Needed: the right thigh's half of a hinged knee brace in a powered walking suit. Datum: knee axis in the leg's middle plane; x backward, z up, "out" sideways, in mm.

- Thigh with padding: radius 53 + 0.13z, about an axis at x 28.
- Shank's cam: R70, 14 wide over its bushes, centred 73 out; turns 0 to 110°. At straight, its flat nose stands 24° ahead of upright and must be stopped, against 27 N m.
- Knee pin: 8 diameter; head 18 × 2 with flats 13 apart; outer cap 18 × 3.
- Cord: 400 N, in a 4 mm liner tube, from x 104, out 58, z 183 to the cam's plane at x −23, z 67.
- Two 25 mm straps round the back, near z 82 and 161. A band pulls up in front at z 100 with 120 N. The band and each strap's inner end clip to a magnetic buckle, whose 26 mm round foot is held on the frame by one M4 screw in an insert.
- Sensor board 42 × 22 with two leads, on the outside.
- Sweat. 150 a year.

A cuff, a curved cord channel and a hinge fork in one body, at 150 a year, suit laser-sintered PA12. It prints on its side, and both fork cheeks are then reamed in line.

The cuff is 3.5 mm thick with three windows. Rims of 9 mm and beads of 7 mm stiffen it and keep edges off the skin. The outer pod is hollow, with two 10 mm holes to empty the powder.

The fork's gap is 14.4 mm, 0.2 mm a side over the bushes. Head and cap sink into the 6 mm cheeks, which leaves 3 mm at the thinner one: 200 N / (8 × 3) = 8 MPa, with half the cord's pull on it. The pin head's flats sit in a matching pocket, so the pin can't turn.

A solid block meets the cam's nose 54 to 59 mm from the axis, with at most 27 / 0.054 = 500 N, and has a pocket for a damping pad. The cord runs in a 4.4 mm channel through a 16 mm ridge, belled at both mouths.

The part in CadQuery (millimetres):

```python
"""Right thigh frame."""

import math
import cadquery as cq

WEB_W = 25
WEB_T = 1.5
SLOT_W, BAR_W, BAR_T = 27, 6, 4
LOOP_LENGTH = 22
CLIP_D = 26
CLIP_NECK = 8
CLIP_REACH = 14
CLIP_ANGLE = 35
CAM_OUT = 73
CAM_T = 12
CAM_R = 70
CAM_NOSE = 114
HUB_R = 27
CHEEK_T = 6
PIN_D = 8
BUSH_FLANGE_T = 1
KNEE_PLAY = 0.2
FORK_GAP = CAM_T + 2 * (BUSH_FLANGE_T + KNEE_PLAY)
FORK_IN, FORK_OUT = CAM_OUT - FORK_GAP / 2, CAM_OUT + FORK_GAP / 2
STOP_R, STOP_T, STOP_SIZE, STOP_PROUD = 49.5, 4, (7, 10), 0.8
STOP_GROOVE_D, STOP_GROOVE_AT, STOP_GROOVE_SLANT = 4, (9.5, 1), 55  # where it crosses the stop block's face, and its slant
CHANNEL_D = 4.4
TUBE_D = 4
BELL_R = 8
BELL_L = 6
THIGH_X, THIGH_R, THIGH_TAPER, THIGH_WALL, RIM_D = 28, 53, 0.13, 3.5, 9
THIGH_SIDE = ((-60, 63), (-12, 63), (30, 52), (58, 97), (94, 152), (99, 195), (-60, 143))
THIGH_INNER_END, THIGH_TOP = -62, (163, 0.33)
THIGH_BEADS, BEAD_D = (((24, 143), (46, 132), (72, 118)), ((15, 66), (20, 104), (24, 143))), 7
THIGH_WINDOWS = (((31, 138), (108, 174), (70, 127)), ((20, 73), (30, 128), (58, 119)), ((-15, 86), (-13, 138), (-41, 128)))
POD_AT, POD_ANGLE = (5, 50), 51
POD_ROWS = ((-2, -17, 27, 50, 83), (24, -27, 39, 38, 85), (52, -21, 45, 40, 86), (82, -13, 43, 48, 85), (110, -9, 32, 48, 80), (136, -6, 12, 40, 66))
POD_HOLLOW = ((10, -18, 26, 64, 76), (20, -20, 30, 65, 76), (34, -20, 32, 68, 76), (56, -15, 32, 70, 77), (80, -8, 29, 71, 80), (100, -5, 18, 68, 77), (116, -3, 9, 62, 71))
POD_POWDER_HOLES = ((20, 78), (44, 116))
RIDGE, RIDGE_D = ((-23, 73, 67), (-5, 78, 103), (23, 81, 135), (54, 78, 153), (87, 71, 164), (104, 58, 183)), 16
LINER_SCREW, LINER_SCREW_L = (0.18, (0.2, -0.7, 0.7)), 6.5  # how far along the ridge it stands, and the way it faces
THIGH_BOX = (27, 95, 86, 62)
LEAD_WAY = ((104, 68, 163), (86, 75, 142), (63, 86, 133))
BOX_L, BOX_W, BOX_R, BOX_WALL, BOX_DEPTH, LID_T = 62, 28, 6, 2, 10, 2
BOX_SCREWS, SENSOR_BOARD, SENSOR_HOLES, SENSOR_FLOOR = 52, (42, 22, 1), ((-18, 7.5), (18, -7.5)), 1.5
LEAD_D, LEAD_SINK = 3.5, 1.3  # a lead lies in an open groove, and the lid squeezes it by 0.45
LEG_STRAPS = {"Upper thigh": ((31, 161), -16, 78, (166, 276)),
              "Lower thigh": ((29, 82), 7, 67, (142, 272))}
HIP_CLIP_Z = 100


def sin(degrees):
    return math.sin(math.radians(degrees))


def cos(degrees):
    return math.cos(math.radians(degrees))


def polar(radius, degrees):
    return radius * cos(degrees), radius * sin(degrees)


def pos(x=0, y=0, z=0):
    return cq.Location(cq.Vector(x, y, z))


def rot(x=0, y=0, z=0):
    """Turns about x, then the new y, then the new z."""
    o = cq.Vector(0, 0, 0)
    return (cq.Location(o, cq.Vector(1, 0, 0), x)
            * cq.Location(o, cq.Vector(0, 1, 0), y)
            * cq.Location(o, cq.Vector(0, 0, 1), z))


def spot(place, x=0, y=0, z=0):
    """A point given in a place's own coordinates."""
    return cq.Vector(*(place * pos(x, y, z)).toTuple()[0])


def way(place, x, y, z):
    """A direction given in a place's own coordinates."""
    return spot(place, x, y, z) - spot(place)


def frame(origin, x_dir, z_dir):
    z = cq.Vector(z_dir).normalized()
    x = cq.Vector(x_dir)
    return cq.Location(cq.Plane(cq.Vector(origin), x - z * z.dot(x), z))


def block(place, xs, ys, zs, radius=0):
    """A block between the given limits, its upright edges rounded."""
    body = (
        cq.Workplane("XY")
        .box(xs[1] - xs[0], ys[1] - ys[0], zs[1] - zs[0], centered=False)
        .translate((xs[0], ys[0], zs[0]))
    )
    if radius:
        body = body.edges("|Z").fillet(radius)
    return body.val().moved(place)


def peg(place, d, zs):
    """A round boss or hole along a place's z."""
    return cq.Workplane("XY").workplane(offset=zs[0]).circle(d / 2).extrude(zs[1] - zs[0]).val().moved(place)


def both(size):
    return -size / 2, size / 2


def curve_through(points, ends=None):
    return cq.Edge.makeSpline([cq.Vector(p) for p in points], ends)


def rod(curve, d):
    """A round rod along a smooth curve."""
    section = cq.Wire.makeCircle(d / 2, curve.positionAt(0), curve.tangentAt(0))
    return cq.Solid.sweep(section, [], cq.Wire.assembleEdges([curve]))


def swell(place, rows, fullness=3.5):
    """A smooth body along a place's z through rows (z, x0, x1, y0, y1), each section a full oval."""
    bulge = lambda v: math.copysign(abs(v) ** (2 / fullness), v)
    sections = []
    for z, x0, x1, y0, y1 in rows:
        points = [spot(place, (x0 + x1 + (x1 - x0) * bulge(cos(a))) / 2, (y0 + y1 + (y1 - y0) * bulge(sin(a))) / 2, z) for a in range(-75, 285, 30)]
        sections.append(cq.Wire.assembleEdges([cq.Edge.makeSpline(points, periodic=True, parameters=list(range(13)))]))
    return cq.Solid.makeLoft(sections)


def turned(profile):
    """A piece of revolution about z from its half section (radius, height)."""
    return cq.Workplane("XZ").polyline(profile).close().revolve(360, (0, 0, 0), (0, 1, 0))


def bell(d, length, beyond):
    """A mouth that opens from that diameter on an arc, and runs on straight."""
    rim = (d / 2 + BELL_R - math.sqrt(BELL_R ** 2 - length ** 2), length)
    half = math.asin(length / BELL_R) / 2
    return (
        cq.Workplane("XZ")
        .moveTo(d / 2, 0)
        .threePointArc((d / 2 + BELL_R * (1 - math.cos(half)), BELL_R * math.sin(half)), rim)
        .lineTo(rim[0], length + beyond)
        .lineTo(0, length + beyond)
        .lineTo(0, 0)
        .close()
        .revolve(360, (0, 0, 0), (0, 1, 0))
    )


KNEE = cq.Location(cq.Plane.named("XZ"))  # its z points to the outer side


def lift(t=WEB_T):
    """From the middle of a bar to the middle of the webbing round it, which bends no tighter than its thickness."""
    return max(BAR_T / 2, t) + t / 2 + 0.05


def tangent(radius, angle):
    """A place on a circle about z: x along it toward larger angles, z outward."""
    return frame((*polar(-radius, angle), 0), (*polar(-1, angle + 90), 0), (*polar(-1, angle), 0))


def tilted(centre, tilt):
    return pos(centre[0], 0, centre[1]) * rot(0, tilt, 0)


def strap_bars(name):
    """The bars at a leg strap's outer and inner end, about the strap's own centre."""
    radius, angles = LEG_STRAPS[name][2:4]
    return (tangent(radius, angles[0]) * pos(-LOOP_LENGTH - 1, 0, lift()), tangent(radius, angles[1]) * rot(0, 0, 180) * pos(-LOOP_LENGTH - 1, 0, lift()))


def clip_seat(angle):
    """Where a buckle's round foot bears on the frame, seen from its bar."""
    return pos(-CLIP_NECK, 0, 0) * rot(0, -angle, 0) * pos(-CLIP_REACH, 0, -BAR_T / 2)


def thigh_radius(z):
    return THIGH_R + THIGH_TAPER * z


def on_thigh(angle, z, out=0):
    return cq.Vector(THIGH_X, 0, z) + cq.Vector(*polar(-thigh_radius(z) - out, angle), 0)


def outer(points):
    return [cq.Vector(x, -out, z) for x, out, z in points]


def box_place(x, out, z, angle):
    return KNEE * pos(x, z, out - LID_T) * rot(0, 0, angle)


STRAP_AT = {name: tilted(*row[:2]) for name, row in LEG_STRAPS.items()}
TAB_AT = {name: STRAP_AT[name] * strap_bars(name)[0] for name in LEG_STRAPS}
BUCKLE_AT = {name: STRAP_AT[name] * strap_bars(name)[1] for name in LEG_STRAPS}
HIP_CLIP_AT = frame(on_thigh(0, HIP_CLIP_Z, 9), (-0.22, 0, 1), (-1, 0, -0.22)) * clip_seat(0).inverse
THIGH_SEATS = [BUCKLE_AT[name] * clip_seat(CLIP_ANGLE) for name in LEG_STRAPS] + [HIP_CLIP_AT * clip_seat(0)]
THIGH_BOX_AT = box_place(*THIGH_BOX)
STOP_AT = frame((polar(STOP_R, CAM_NOSE)[0], -CAM_OUT, polar(STOP_R, CAM_NOSE)[1]), (cos(CAM_NOSE), 0, sin(CAM_NOSE)), (sin(CAM_NOSE), 0, -cos(CAM_NOSE)))
KNEE_IN, KNEE_OUT = FORK_IN - CHEEK_T, FORK_OUT + CHEEK_T
PIN_HEAD_D, PIN_HEAD_T, PIN_FLATS, KNEE_CAP_T = 18, 2, 13, 3


def lead_hole(end):
    """The way of a lead through a sensor box's end wall; z points out."""
    return pos(end * BOX_L / 2, end * 6.5, -LEAD_SINK) * rot(0, 0, 90 - end * 90) * rot(0, 90, 0)


def lead_groove(place, reach):
    """Open toward the lid, so that a lead is laid in with its plug on."""
    return block(place, (-2 * LEAD_D, LEAD_D / 2), both(LEAD_D + 0.3), reach, LEAD_D / 2)


RIDGE_WAY = curve_through(outer(RIDGE)[::-1])
LEAD_GROOVE = curve_through([*outer(LEAD_WAY), spot(THIGH_BOX_AT * lead_hole(1), 0, 0, 9)], [cq.Vector(-0.45, -0.25, -0.85), way(THIGH_BOX_AT, -1, 0, 0)])
LINER_SCREW_AT = frame(RIDGE_WAY.positionAt(LINER_SCREW[0]), LINER_SCREW[1], RIDGE_WAY.tangentAt(LINER_SCREW[0])) * rot(0, 90, 0) * pos(0, 0, TUBE_D / 2 + LINER_SCREW_L)
MOUTHS = [frame(RIDGE_WAY.positionAt(at), (1, 0, 0), RIDGE_WAY.tangentAt(at) * sense) for at, sense in ((0.045, -1), (0.945, 1))]


def strap_tab(body, place):
    """An eye in a frame's edge, with room for the loop; its bar flares into both cheeks."""
    eye = (
        cq.Workplane("XZ", origin=(0, SLOT_W / 2 + 4, 0))
        .polyline([(BAR_W / 2 + 2, 3), (-11, 3), (-25, -9), (-22, -13.5), (-9, -3), (BAR_W / 2 + 2, -3)])
        .close()
        .extrude(SLOT_W + 8)
        .edges("|Y")
        .fillet(2)
    )
    flare, flare_l = 1.6, (SLOT_W - WEB_W) / 2 - 0.1
    flared = (
        cq.Workplane("XZ", origin=(0, SLOT_W / 2, 0))
        .slot2D(BAR_W + flare, BAR_T + flare)
        .workplane(offset=flare_l)
        .slot2D(BAR_W, BAR_T)
        .workplane(offset=WEB_W + 0.2)
        .slot2D(BAR_W, BAR_T)
        .workplane(offset=flare_l)
        .slot2D(BAR_W + flare, BAR_T + flare)
        .loft(ruled=True)
    )
    return (
        body.union(eye.val().moved(place))
        .cut(block(place, (-7, LOOP_LENGTH + 8), both(SLOT_W), (-5, 5), 1))
        .union(flared.val().moved(place))
    )


def buckle_room(place):
    return block(place, (-CLIP_NECK - 3, LOOP_LENGTH + 8), both(SLOT_W + 7), (-5, 12))


def seat_holes(body, seats):
    """Room for each buckle's foot, and the hole for its insert."""
    for seat in seats:
        body = body.cut(block(seat, (-CLIP_D / 2 - 1, CLIP_REACH + 3), both(SLOT_W + 8), (0, 12), 10))
    for seat in seats:
        body = body.cut(peg(seat, 5, (-16, 1)))
    return body


def box_body(place):
    foot, top = [
        cq.Sketch().rect(BOX_L + 1.5 * flare, BOX_W + flare).vertices().fillet(BOX_R + flare / 2).reset()
        for flare in (8, 0)
    ]
    blister = cq.Workplane("XY").placeSketch(foot.moved(pos(0, 0, -BOX_DEPTH - 7)), top).loft(ruled=True)
    return blister.val().moved(place)


def box_pocket(body, place, leads):
    """The pocket for a sensor board, with posts for its screws, holes for the lid's, and a groove for each lead."""
    body = body.cut(block(place, both(SENSOR_BOARD[0] + 3), both(BOX_W - 2 * BOX_WALL), (-BOX_DEPTH, 1), 2))
    posts = [place * pos(x, y, -BOX_DEPTH) for x, y in SENSOR_HOLES]
    for post in posts:
        body = body.union(peg(post, 5.5, (-1, SENSOR_FLOOR)))
    for post in posts:
        body = body.cut(peg(post, 1.7, (-5, SENSOR_FLOOR + 1)))
    for x in both(BOX_SCREWS):
        body = body.cut(peg(place * pos(x, 0, 0), 1.7, (-6, 1)))
    for end in leads:
        body = body.cut(lead_groove(place * lead_hole(end), (-11, 9)))
        body = body.cut(block(place * rot(0, 0, 90 - end * 90), (SENSOR_BOARD[0] / 2 - 1, BOX_L / 2 - 2.5), (3, 9.5), (-6.5, 1), 1.5))  # the lead sinks to its plug here
    return body


def make_left_thigh_frame():
    cone = lambda out, z0, z1: turned([(0, z0), (thigh_radius(z0) + out, z0), (thigh_radius(z1) + out, z1), (0, z1)]).rotate((0, 0, 0), (0, 0, 1), 60).translate((THIGH_X, 0, 0))
    rim_z = lambda angle: (THIGH_TOP[0] + THIGH_TOP[1] * (THIGH_X - (THIGH_R + 2) * cos(angle))) / (1 + THIGH_TOP[1] * THIGH_TAPER * cos(angle)) - 1
    pod = frame((POD_AT[0], 0, POD_AT[1]), (-sin(POD_ANGLE), 0, cos(POD_ANGLE)), (cos(POD_ANGLE), 0, sin(POD_ANGLE)))
    stop_face = [(p.x, p.z) for p in (spot(STOP_AT, x, 0, 1) for x in (-5, CAM_R + 1 - STOP_R))]

    # Cuff round the front of the thigh, with windows and a rolled rim above and below
    side = cq.Workplane("XZ", origin=(0, 100, 0)).polyline(THIGH_SIDE).close().extrude(200)
    inner_end = polar(-140, THIGH_INNER_END)
    back = (
        cq.Workplane("XY")
        .polyline([(THIGH_X, 0), (THIGH_X + 120, 0), (THIGH_X + 120, 120), (THIGH_X + inner_end[0], inner_end[1])])
        .close()
        .extrude(220)
    )
    body = cone(THIGH_WALL, 40, 210).intersect(side).cut(back)
    for corners in THIGH_WINDOWS:
        middle = sum(angle for angle, _ in corners) / 3
        plane = cq.Plane(pos(THIGH_X, 0, 0) * tangent(45, middle))
        points = [plane.toLocalCoords(on_thigh(*corner, THIGH_WALL)) for corner in corners]
        window = (
            cq.Workplane(plane)
            .polyline([(p.x, p.y) for p in points])
            .close()
            .extrude(45)
            .edges(cq.selectors.ParallelDirSelector(plane.zDir))
            .fillet(3.5)
        )
        body = body.cut(window)
    body = body.union(rod(curve_through([on_thigh(angle, rim_z(angle), 3) for angle in range(THIGH_INNER_END - 1, 150, 20)]), RIM_D))
    body = body.union(rod(curve_through([on_thigh(angle, THIGH_SIDE[0][1] + 1, 3) for angle in range(THIGH_INNER_END - 1, 60, 20)]), RIM_D))
    for bead in THIGH_BEADS:
        body = body.union(rod(curve_through([on_thigh(angle, z, 2.6) for angle, z in bead]), BEAD_D))

    # Pod on the outer side, with the ridge that holds the tendon's channel
    body = body.union(swell(pod, POD_ROWS, 4))
    body = body.union(rod(RIDGE_WAY, RIDGE_D))
    body = body.union(box_body(THIGH_BOX_AT))
    body = body.union(peg(LINER_SCREW_AT, 7, (-4, 0)))

    # Fork
    arm = (
        cq.Sketch()
        .polygon([(-14, 14), (12, 8), (41, 56), (22, 74), (-7, 64), (-14, 14)])
        .circle(HUB_R)
        .clean()
        .vertices(cq.selectors.BoxSelector((-HUB_R, 5, -1), (HUB_R, HUB_R, 1)))
        .fillet(14)
        .reset()
    )
    fork = (
        cq.Workplane("XZ")
        .workplane(offset=KNEE_IN)
        .placeSketch(arm)
        .extrude(KNEE_OUT - KNEE_IN)
        .faces("<Y")
        .edges()
        .fillet(2.5)
    )
    body = body.union(fork)
    for seat in THIGH_SEATS:
        body = body.union(peg(seat, CLIP_D, (-14, 0)))
    body = body.cut(cone(0, 20, 220))
    gap = (
        cq.Workplane("XZ")
        .workplane(offset=FORK_IN)
        .polyline([(-60, -40), (60, -40), (60, 20), (30, 42), (-8, 42), *stop_face, polar(CAM_R + 3, 135)])
        .close()
        .extrude(FORK_GAP)
    )
    body = body.cut(gap)

    # The cam's nose meets this block when the knee is straight; the rubber in its pocket damps the last degree
    body = body.union(block(STOP_AT * rot(90, 0, 0), (-6, 11.5), (0, 19), both(FORK_GAP + 2), 1))
    body = body.cut(block(STOP_AT, both(STOP_SIZE[0] + 1), both(STOP_SIZE[1] + 1.4), (-1, STOP_T - STOP_PROUD), 1.5))
    body = body.cut(peg(STOP_AT * pos(*STOP_GROOVE_AT) * rot(0, STOP_GROOVE_SLANT, 0), STOP_GROOVE_D, both(16)))  # groove for the tendon at full bend
    body = body.cut(block(TAB_AT["Upper thigh"], (-7, LOOP_LENGTH), both(SLOT_W + 16), (-12, 5)))
    for name in LEG_STRAPS:
        body = strap_tab(body, TAB_AT[name])
        body = body.cut(buckle_room(BUCKLE_AT[name]))
    body = seat_holes(body, THIGH_SEATS)
    body = box_pocket(body, THIGH_BOX_AT, (-1, 1))
    body = body.cut(rod(LEAD_GROOVE, LEAD_D + 3))  # the lead's plug passes through
    body = body.cut(swell(pod, POD_HOLLOW))
    for x, z in POD_POWDER_HOLES:
        body = body.cut(peg(KNEE * pos(x, z, 0), 10, (55, 73)))

    # Tendon channel, with a bell at each mouth for the ends of its liner
    channel = RIDGE_WAY.trim(RIDGE_WAY.paramAt(0.035), RIDGE_WAY.paramAt(0.955))
    body = body.cut(rod(channel, CHANNEL_D))
    for mouth in MOUTHS:
        body = body.cut(bell(CHANNEL_D - 0.2, BELL_L + 0.4, 16).val().moved(mouth))
    body = body.cut(peg(LINER_SCREW_AT, 2.3, (-LINER_SCREW_L - 1, 1)))  # this screw's tip keeps the liner from creeping
    body = body.cut(peg(KNEE, PIN_D, (KNEE_IN - 1, KNEE_OUT)))
    body = body.cut(block(KNEE, both(PIN_FLATS + 0.4), both(PIN_HEAD_D + 0.6), (KNEE_IN - 1, KNEE_IN + PIN_HEAD_T), 2))
    body = body.cut(peg(KNEE, PIN_HEAD_D + 0.6, (KNEE_OUT - KNEE_CAP_T, KNEE_OUT + 1)))
    return body


result = make_left_thigh_frame().mirror("XZ")
```
